The wrist of a robot's arm pitches up and down through 90° about this pin. From the centre outward on each side, the pin passes a sintered bronze bush of 16 mm bore, its middle at 26 mm, and then a 6 mm aluminium plate with a 16 mm hole, its outer face at 40.5 mm. A disruptor mounted 80 mm to one side fires with a recoil of 2.3 kN. The offset raises the load between pin and plate on that side to 3.6 kN. The movement is slow, but grit and rain get in. A fitter must be able to take the pin out with hand tools. The need is 25 a year.

A hard, smooth, corrosion-resistant surface matters most, because the bronze bushes run on it in the wet. The pin is made from shafting sold already hardened, ground to 15.95 mm for 0.05 mm of play in the bores, and hard chromed.

The load passes from plate to bush over 37.5 - 26 = 11.5 mm, so 3.6 kN bends the pin with 41 N·m. On a 16 mm section of about 400 mm³ that is 104 MPa, light work for this steel. The pin is solid.

Two circlip grooves, 15.2 mm in diameter and 1.1 mm wide, start 81.8 mm apart. That leaves 0.8 mm over the 81 mm across the plates, so the rings never clamp the joint. The grooves lie outside the plates, where the pin carries no bending. Overall length is 88.8 mm, with 0.5 mm chamfers to lead it in.

CAD program (CadQuery, mm):

```python
"""Wrist pin."""

import cadquery as cq

CIRCLIP = {8: (7.6, 0.9, 0.8), 12: (11.5, 1.1, 1), 15: (14.3, 1.1, 1), 16: (15.2, 1.1, 1), 25: (23.9, 1.3, 1.2)}  # DIN 471: groove, its width, ring
PIN_PLAY = 0.05
PIN_END = 3.5
MACHINED_PLAY = 0.8  # of a fork between the circlips of its pin
PLATE_T = 6
WRIST_BLOCK_X = 34.5


def groove(d, z):
    """The ring to cut for a circlip groove that starts at z."""
    floor, width, _ = CIRCLIP[d]
    return cq.Workplane("XY", origin=(0, 0, z)).circle(d / 2 + 1).circle(floor / 2).extrude(width)


d, grip = 16, 2 * (WRIST_BLOCK_X + PLATE_T) + MACHINED_PLAY
r, end = (d - PIN_PLAY) / 2, grip / 2 + PIN_END
upper = groove(d, grip / 2)

result = (
    cq.Workplane("XY")
    .circle(r)
    .extrude(end, both=True)
    .faces("<Z or >Z")
    .edges()
    .chamfer(0.5)
    .cut(upper)
    .cut(upper.mirror("XY"))
)
```
